- Lower half of the catch cup of a spice mill, and the foot that the mill stands on. z = 0 is the table.
- Upper half: lower edge at z = 12.5, 49.6 mm across outside. Inside it has a pocket, radius 23.3 at the edge and 23.1 at z = 16.7, where it ends in a ledge reaching in to radius 22.6.
- The two halves are joined for good and must leave no crevice for spice.
- Twist on the joint: 3 N m by hand.
- The whole cup should hold 25 cm³; the upper half adds about 12.
- Room: 60 mm across.
- Spice oils inside, wiped clean; raised ornament outside, antique brass.
- Die casting shop, four side slides, no machining wanted.
- Quantity: 100,000 a year.

A shallow bowl, open at its widest line, casts in zinc with one straight core, and four slides release the ornament.

Outside it is part of a sphere of 25 mm radius, cut off by a flat foot about 38 mm across with a 1.5 mm rounded edge. The floor is 1.2 mm thick. The upper part of the inside is nearly straight and narrows slightly downward, so the core draws. That thickens the wall towards the joint but still leaves about 22 cm³.

The lip is 1 mm thick at its end and 4.3 mm high, with a radius of 23.2 mm at its root. It has 0.1 mm round it for food-grade epoxy, and its end touches the pocket's ledge, which closes the crevice.

The lap is 2π x 23.2 x 4.2 = 610 mm². At a cautious 2 MPa it holds 28 N m, nine times the hand's twist, so the casting needs no turned fit.

Scrolls and a rope band stay low and rounded for the slides. Nickel covers everything; brass goes outside only.

The model, in CadQuery:

```python
"""Cup bowl."""

import cadquery as cq
from math import asin, cos, degrees, pi, radians, sin, sqrt

CUP_R, BOWL_H, BOWL_CENTRE = 24.8, 12.4, 15.5
CUP_WALL, FOOT_ROUND = 1.2, 1.5  # wall and flat foot
BOWL_R = sqrt(CUP_R**2 + (BOWL_CENTRE - BOWL_H) ** 2)
CUP_SEAT_R, CUP_SEAT_H, CUP_SEAT_TAPER, GLUE_GAP = 23.3, 4.2, 0.2, 0.1  # lap between the halves, filled with food-grade epoxy
LIP_R, LIP_H, LIP_T = CUP_SEAT_R - GLUE_GAP, CUP_SEAT_H + GLUE_GAP, 1  # the lip bottoms in its seat and leaves no crevice
RELIEF = 0.26  # height of a stroke over its width
CUP_ROUND = 144
SCROLL_PAIRS = 4
ROPE_STRANDS = 96
GRAIN_R = 0.55
ROPE_H, ROPE = 3, [(1, 0, 0.2, 1.3, 2.8)]
RIM_Z, RIM_R, RIM_H = 3.3, 0.4, 0.2  # a plain bead borders the rope, this far below the cup's seam
SCROLL = [  # half a repeat on the bowl
    (1.1, 14, 2.2, 16, 5, 13.6, 7.7, 9.2, 8.5, 4.9, 7.6, 2.9, 4.8, 4.6, 2.6, 8.6, 2.9), (0.9, 0.8, 2.2, 1.3, 6, 2.4, 9.2),
    (1.3, 8.3, 5, 10.3, 5), (1.2, 7.9, 5.6, 5.7, 6.7), (1.2, 7.7, 4.6, 4.6, 4.4), (1.2, 9.3, 6, 9.3, 7.6),
    (1.2, 10.7, 5.6, 13, 6.6), (1.2, 10.7, 4.4, 13.5, 3.6),
]
SCROLL_BUDS = [(1, 0, 5, 0, 9), (1.3, 18, 2.4, 18, 6.8)]
SCROLL_GRAINS = [(3.8, 9.1), (14.7, 9), (16, 9), (17.3, 9), (16.6, 7.9)]


def moved(strokes, du=0, dv=0, su=1, sv=1):
    """The strokes mirrored by su and sv, then shifted by du and dv."""
    return [(w, *[n for u, v in zip(p[::2], p[1::2]) for n in (su * u + du, sv * v + dv)]) for w, *p in strokes]


def grains(places):
    return [(0.8, u - GRAIN_R, v, u + GRAIN_R, v) for u, v in places]


def relief(strokes, repeats, turn, ground, centre=None):
    """Rounded strokes round a cylinder, or round a sphere about z = centre; u = 0 lies toward -y.
    Long ones are vines and short ones petals. They are low enough to draw from four die slides."""
    def on_ground(point, lift):
        r = sqrt((ground + lift) ** 2 - (0 if centre is None else point.y - centre) ** 2)
        return cq.Vector(*polar(r, 360 * point.x / turn - 90), point.y)

    def bead(width, *p):
        path = cq.Edge.makeSpline([cq.Vector(u, v, 0) for u, v in zip(p[::2], p[1::2])])
        length = path.Length()
        steps, taper, sections = 2 * round(2 + length / 3), min(0.5, 1.5 * width / length), []
        for t in (k / steps for k in range(steps + 1)):
            size = width * sin(pi / 2 * min(1, t / taper, (1 - t) / taper)) ** 0.7
            point = path.positionAt(t)
            side = path.tangentAt(t).cross(cq.Vector(0, 0, size / 2 + 0.1))
            left, right = on_ground(point + side, -0.15), on_ground(point - side, -0.15)
            crest = on_ground(point, size * (RELIEF + 0.1 / width) - 0.1)
            sections.append(
                cq.Wire.assembleEdges([cq.Edge.makeThreePointArc(left, crest, right), cq.Edge.makeLine(right, left)])
            )
        return cq.Solid.makeLoft(sections)

    turns = [cq.Location((0, 0, 0), (0, 0, 1), 360 * k / repeats) for k in range(repeats)]
    beads = [bead(*stroke) for stroke in strokes]
    return [solid.moved(place) for solid in beads for place in turns]


def polar(r, angle):
    return r * cos(radians(angle)), r * sin(radians(angle))


def bowl_point(r, angle):
    """A point of the section, r from the bowl's centre."""
    x, z = polar(r, angle)
    return x, BOWL_CENTRE + z


inner, lip_top_r = BOWL_R - CUP_WALL, LIP_R - CUP_SEAT_TAPER
foot_r, floor_r = sqrt(BOWL_R**2 - BOWL_CENTRE**2), sqrt(inner**2 - (BOWL_CENTRE - CUP_WALL) ** 2)
bore_r, top = lip_top_r - LIP_T, BOWL_H + LIP_H
blend = (bore_r - 0.35, BOWL_CENTRE - sqrt(inner**2 - (bore_r - 0.35) ** 2))
rim_angle = degrees(asin((BOWL_H - RIM_Z - BOWL_CENTRE) / BOWL_R))
scroll = SCROLL + grains(SCROLL_GRAINS)
ornament = relief(moved(scroll + moved(scroll, su=-1) + SCROLL_BUDS, dv=-2 * RIM_R), SCROLL_PAIRS, CUP_ROUND, BOWL_R, BOWL_CENTRE)
ornament += relief(moved(ROPE, dv=BOWL_H - ROPE_H), ROPE_STRANDS, CUP_ROUND, BOWL_R, BOWL_CENTRE)

section = (
    cq.Sketch()
    .segment((floor_r, CUP_WALL), (0, CUP_WALL))
    .segment((0, 0))
    .segment((foot_r, 0))
    .arc(bowl_point(BOWL_R, -30), (CUP_R, BOWL_H))
    .segment((LIP_R, BOWL_H))
    .segment((lip_top_r, top))
    .segment((bore_r, top))
    .segment(blend)
    .arc(bowl_point(inner, -30), (floor_r, CUP_WALL))
    .assemble()
    .vertices(cq.selectors.BoxSelector((1, -1, -1), (CUP_R, 2, 1)))
    .fillet(FOOT_ROUND)
    .reset()
    .push([bowl_point(BOWL_R - RIM_R + RIM_H, rim_angle)])
    .circle(RIM_R)
    .reset()
    .clean()
)
bowl = cq.Workplane("XZ").placeSketch(section).revolve(360, (0, 0, 0), (0, 1, 0))

result = bowl.union(cq.Compound.makeCompound(ornament), clean=False)
```
